We hang a vertical ball screw from its upper end, and this block holds the bearings. Everything is measured from the screw's axis.

The bearings are two angular-contact 7204 (47 mm outside, 14 mm wide each), back to back. A steel cap above clamps their outer rings; it has a 40 mm bore and four M6 holes on 44 x 48 mm. The screw, 25 mm in diameter, continues below.

Behind, a carriage plate offers a milled seat 110.3 mm wide, 37 mm from the axis, with two M8 screws 42 mm either side. In front, a sliding plate passes at 35 mm. A rubber buffer with an M6 stud 18 mm long hangs from the underside, 42 mm to one side and 8 mm forward.

The thrust peaks at 4,700 N, up or down. Play here would show in every cut. Yearly quantity: 60.

Play is the enemy here, so the outer rings must be clamped firmly. The 47 mm bore is 27.7 mm deep for a pair 28 mm high. The rings stand 0.3 mm proud, and the cap presses on them before it can touch the block.

Below them the bore narrows to 40 mm and leaves a shoulder. A downward pull of 4,700 N presses on its 478 mm² with about 10 MPa, which aluminium 6061 bears well. An upward push goes into the cap's four M6 screws, 1.2 kN each, in threads 13 mm deep.

The block is milled and bored from sawn bar. It is 34 mm high, which leaves 6.3 mm under the bearings, and 110 mm wide, so it can be pushed against one edge of its seat. It reaches 33 mm forward and clears the slide by 2. The M8 threads enter the back at mid-height, 20 mm deep, and the buffer's thread lies well in front of them.

The part in build123d (millimetres):

```python
"""Head block."""

import math
from build123d import *

BEDDING = 3
Z_BUFFER = (20, 25, 6, 18)
GUIDE = {25: dict(w=23, h=22, waist=16.6, screw=6, sink=9, top=40, gap=5.5, wide=48, long=84, steel=58, along=35, across=35, deep=8),
         20: dict(w=20, h=17.5, waist=14.6, screw=5, sink=8.5, top=30, gap=4.6, wide=44, long=77.5, steel=50.5, along=36, across=32, deep=6)}
BALL_7204 = (20, 29, 47, 14)
THICK = 20
BRIDGE_W = 180
BRIDGE_X = 78
BRIDGE_FRONT = BRIDGE_X - BRIDGE_W / 2
X_STRIP = (30, 10)
X_SEAT = BRIDGE_FRONT - X_STRIP[1] - BEDDING
CARRIAGE_BACK = X_SEAT - GUIDE[25]["top"]
CARRIAGE_FRONT = CARRIAGE_BACK - THICK
Z_SEAT = 2
Z_RISER = 42
SLIDE_BACK = CARRIAGE_FRONT + Z_SEAT - GUIDE[20]["top"] - Z_RISER
SCREW_X = (CARRIAGE_FRONT + SLIDE_BACK) / 2
SEAT_FRONT = 33
SEAT_W = 110
SEAT_BACK = CARRIAGE_FRONT + Z_SEAT - SCREW_X
SEAT_BOLT_Y = 42
HEAD_BLOCK = 34
CAP_HOLES = (44, 48)
HEAD_BORE = 40
Z_BUFFER_X = -8
CAP_NIP = 0.3
PITCH = {3: 0.5, 4: 0.7, 5: 0.8, 6: 1, 8: 1.25, 10: 1.5, 12: 1.75}
UP = (0, 0, 1)
DOWN = (0, 0, -1)
REAR = (1, 0, 0)
FRONT = (-1, 0, 0)
FAR = (0, 1, 0)


def spot(point, out=UP, x=None):
    """A place whose z points out of the work."""
    return Location(Plane(point, x or (FAR if abs(out[0]) > 0.9 else Vector(out).cross(Vector(out).cross(Vector(FRONT)))), out))


def spots(points, out=UP):
    return [spot(p, out) for p in points]


def grid(a, b, z=0.0, at=(0, 0)):
    return [(at[0] + i * a / 2, at[1] + j * b / 2, z) for i in (-1, 1) for j in (-1, 1)]


def bore(places, d, depth):
    with Locations(*places):
        Cylinder(d / 2, depth, align=(Align.CENTER, Align.CENTER, Align.MAX), mode=Mode.SUBTRACT)


def turned(outline):
    """A solid of revolution about z, from (radius, z)."""
    with BuildPart(mode=Mode.PRIVATE) as part:
        with BuildSketch(Plane.XZ):
            Polygon(*outline, align=None)
        revolve(axis=Axis.Z)
    return part.part


def blind_thread(places, d, depth):
    """Tapped to depth, drilled three pitches further."""
    core, end = (d - PITCH[d]) / 2, depth + 3 * PITCH[d]
    hole = turned([(0, 0), (d / 2, 0), (d / 2, -depth), (core, -depth), (core, -end), (0, -end - core * math.tan(math.radians(31)))])
    with Locations(*places):
        add(hole, mode=Mode.SUBTRACT)


def box(x, y, z, mode=Mode.ADD):
    with Locations((min(x), min(y), min(z))):
        Box(abs(x[1] - x[0]), abs(y[1] - y[0]), abs(z[1] - z[0]), align=Align.MIN, mode=mode)


def both(half):
    return -half, half


def screw_seat(high, bores, bolts, back=SEAT_BACK):
    """A block on the ball screw's axis that is bolted by its face toward +x; bores are (diameter, depth) from the top."""
    box((-SEAT_FRONT, back), both(SEAT_W / 2), (0, high))
    for d, depth in bores:
        bore([Pos(0, 0, high)], d, depth)
    add(turned([(0, high - 0.5), (bores[0][0] / 2, high - 0.5), (bores[0][0] / 2 + 0.5, high), (0, high)]), mode=Mode.SUBTRACT)
    blind_thread(spots([(back, y, z) for y in both(SEAT_BOLT_Y) for z in bolts], REAR), 8, 20)


HEAD_BORES = [(BALL_7204[2], 2 * BALL_7204[3] - CAP_NIP), (HEAD_BORE, HEAD_BLOCK)]

with BuildPart() as part:
    screw_seat(HEAD_BLOCK, HEAD_BORES, [HEAD_BLOCK / 2])
    blind_thread(spots(grid(*CAP_HOLES, HEAD_BLOCK)), 6, 13)
    blind_thread([spot((Z_BUFFER_X, SEAT_BOLT_Y, 0), DOWN)], Z_BUFFER[2], Z_BUFFER[3] + 2)

result = part.part
```
